Design the hub that joins a track's gearbox shaft to its sprocket; 800 a year. Everything is measured outward from the shaft's shoulder.

- Shaft: 25 mm, 49 mm long, with a key 8 × 7 × 45 mm starting 2 mm out and an M10 thread in its end. The key stands 2.9 mm above the shaft.
- End fixing: a 38 mm washer, 6 mm thick, under an M10 head 9.2 mm high.
- Sprocket: 10 mm thick, its middle at 35 mm, with a 55.3 mm bore and five 9 mm holes on a 74 mm circle.
- Outer support: a self-aligning bearing, 20 × 47 × 18 mm, on a fixed pin; its outer face lies at 86 mm.

Peak torque is 114 N m, either way. The track's guide horns pass 65 mm from the axis. The sprocket wears and is changed on site; mud gets everywhere.

One turned piece keeps shaft, sprocket and outer bearing on the same axis. A 90 mm flange, 10 mm thick, has its face at 30 mm, which puts the sprocket's middle at 35 mm. A 55 mm pilot centres the sprocket, and five tapped M8 holes let it come off alone. The flange stays 20 mm inside the horns.

The 25 mm bore ends at 50 mm, 1 mm past the shaft, so the end washer pulls the hub against the shoulder. A 42 mm recess holds washer and bolt head, which end at 65.2 mm. The bearing seat follows from 68 to 86 mm, 0.02 mm tight on the turning outer ring.

At 114 N m the key pushes with 9,120 N. Over 37 mm of straight length and 2.9 mm of height that is 85 MPa, comfortable for C45. The keyway runs right through the bore, so it can be broached. The hub is zinc-plated.

The model, in FreeCAD:

```python
"""Sprocket hub. z runs outward from the gearbox's shoulder; the keyway faces +x."""

import FreeCAD as App
import Part
from FreeCAD import Vector
from math import cos, radians, sin

Z = Vector(0, 0, 1)
PRESS = 0.02
TRACK_X = 371
SPROCKET_T = 10
SPOKES = 5
BEAM_IN = 288
GEARBOX_W = 45
DRIVE_SHAFT_D, DRIVE_SHAFT_L, DRIVE_KEY = 25, 49, (8, 7, 45, 3.3)  # wide, high, long, deep in the hub: 85 MPa at peak torque
HUB_X = BEAM_IN + GEARBOX_W + 3
HUB_D, HUB_FLANGE_D, HUB_FLANGE_T, HUB_PILOT_D, HUB_L, HUB_BOLT_R, HUB_RECESS_D = 45, 90, 10, 55, 86, 37, 42
HUB_FACE = TRACK_X - SPROCKET_T / 2 - HUB_X
HUB_BEARING = (20, 47, 18, 28)
HUB_SEAT_D = HUB_BEARING[1] - PRESS


def polar(r, angle):
    return r * cos(radians(angle)), r * sin(radians(angle))


def turned(*profile):
    """Half a section, (diameter, z) corner by corner, revolved about z."""
    points = [Vector(d / 2, 0, z) for d, z in profile]
    face = Part.Face(Part.makePolygon(points + points[:1]))
    return face.revolve(Vector(0, 0, 0), Z, 360)


def holes(points, way, d, depth):
    return [Part.makeCylinder(d / 2, depth, Vector(*p), way) for p in points]


def hub_bolts():
    return [polar(HUB_BOLT_R, k * 360 / SPOKES) for k in range(SPOKES)]


back, bore_end, seat = HUB_FACE - HUB_FLANGE_T, DRIVE_SHAFT_L + 1, HUB_L - HUB_BEARING[2]
hub = turned((DRIVE_SHAFT_D + 1, 0), (HUB_D - 2, 0), (HUB_D, 1), (HUB_D, back), (HUB_FLANGE_D, back), (HUB_FLANGE_D, HUB_FACE), (HUB_PILOT_D, HUB_FACE),
             (HUB_PILOT_D, HUB_L - 1), (HUB_PILOT_D - 2, HUB_L), (HUB_SEAT_D + 1, HUB_L), (HUB_SEAT_D, HUB_L - 0.5), (HUB_SEAT_D, seat),
             (HUB_RECESS_D, seat), (HUB_RECESS_D, bore_end), (DRIVE_SHAFT_D, bore_end), (DRIVE_SHAFT_D, 0.5))
keyway = Part.makeBox(DRIVE_SHAFT_D / 2 + DRIVE_KEY[3], DRIVE_KEY[0], bore_end, Vector(0, -DRIVE_KEY[0] / 2, 0))
hub = hub.cut(keyway)
hub = hub.cut(holes([(*p, back) for p in hub_bolts()], Z, 8, HUB_FLANGE_T))

result = hub
Part.show(result)
```
